Needed: the lid at the cable end of a motor that is cleaned with high-pressure jets. It comes off for service. Sizes in mm, z from the motor's mounting face.
- Tube: 87 outside, end at z 191.5, bore 82 down to a stop at z 187.
- A rubber ring in the joint must be squeezed to 1.0 between the tube's end and the lid.
- Four M5 screws on a 72 circle at 0, 90, 180 and 270°, with sealing washers 9 across under their heads.
- Cable gland M20 x 1.5, thread 7 long, 16 off centre toward 90°; its nut is 28 across.
- The highest wires cross inside at up to z 187, within 60 across.
- It centres nothing.
- Outside Ra 0.8 or finer, no sharp edges.
- 1,000 a year.

A sawn slug of 316 is turned on both sides, drilled, tapped and polished. The end wall is 7 mm thick, which gives the gland's thread its full length, between four and five turns. Inside, a 62 mm recess up to z 191 keeps 4 mm clear of the wires and leaves a rim with about 2 mm of metal on each side of the 5.5 mm screw holes.

The rim's end lands on the tube's stop at z 187, and the outer step lies at z 192.5. The joint is therefore 1.0 mm wide however hard the screws are pulled. Since the lid centres nothing, its spigot is 81.7 mm in the 82 mm bore, with a long lead-in, and goes on by hand with the cable attached. The outer edge of the end face has a 1.5 mm radius, which still leaves a flat seat under each sealing washer. The other outer edge, at the joint (87 across, z 192.5), has a 0.2 mm chamfer, since a square corner there would miss the need for no sharp edges.

CAD program (CadQuery, mm):

```python
"""Rear cover."""

import cadquery as cq

BODY_D = 87
LENGTH = 198  # mounting face to rear face
EDGE_R = 1.5  # the end face's outer edge is round, so that water runs off
LEAD_IN = 0.5
TUBE_TO = 191.5
SEAM_GAP = 1
SEAM_EDGE = 0.2  # chamfer on the outer edge at the joint, so that it isn't sharp
RING_SEAT_D = 82
COVER_PLAY = 0.3
LONG_LEAD_IN = 1.5
COVER_FROM, COVER_T, COVER_RECESS_D = 187, 7, 62
SCREW_CIRCLE = 72  # four cover screws
COVER_SCREW_HOLE = 5.5
GLAND_OFFSET = 16
GLAND_THREAD = 20


def turned(corners):
    """A closed outline, turned about the Z axis."""
    return cq.Workplane("XZ").polyline(corners).close().revolve(360, (0, 0), (0, 1))


REAR_SPIGOT_R = (RING_SEAT_D - COVER_PLAY) / 2
COVER_SPIGOT = [
    (REAR_SPIGOT_R - LEAD_IN, COVER_FROM),
    (REAR_SPIGOT_R, COVER_FROM + LONG_LEAD_IN),
    (REAR_SPIGOT_R, TUBE_TO + SEAM_GAP),
    (BODY_D / 2 - SEAM_EDGE, TUBE_TO + SEAM_GAP),
    (BODY_D / 2, TUBE_TO + SEAM_GAP + SEAM_EDGE),
]
COVER_RECESS = [
    (COVER_RECESS_D / 2 + LEAD_IN, COVER_FROM),
    (COVER_RECESS_D / 2, COVER_FROM + LEAD_IN),
    (COVER_RECESS_D / 2, LENGTH - COVER_T),
    (0, LENGTH - COVER_T),
]

recess = turned([(0, COVER_FROM), *COVER_RECESS]).faces(">Z").edges().fillet(1)

cover = (
    turned([(0, COVER_FROM), *COVER_SPIGOT, (BODY_D / 2, LENGTH), (0, LENGTH)])
    .faces(">Z")
    .edges()
    .fillet(EDGE_R)
    .cut(recess)
)
cover = (
    cover.copyWorkplane(cq.Workplane("XY", origin=(0, 0, LENGTH)))
    .polarArray(SCREW_CIRCLE / 2, 0, 360, 4)
    .hole(COVER_SCREW_HOLE)
)
cover = (
    cover.copyWorkplane(cq.Workplane("XY", origin=(0, 0, LENGTH)))
    .pushPoints([(0, GLAND_OFFSET)])
    .hole(GLAND_THREAD)
)

result = cover
```
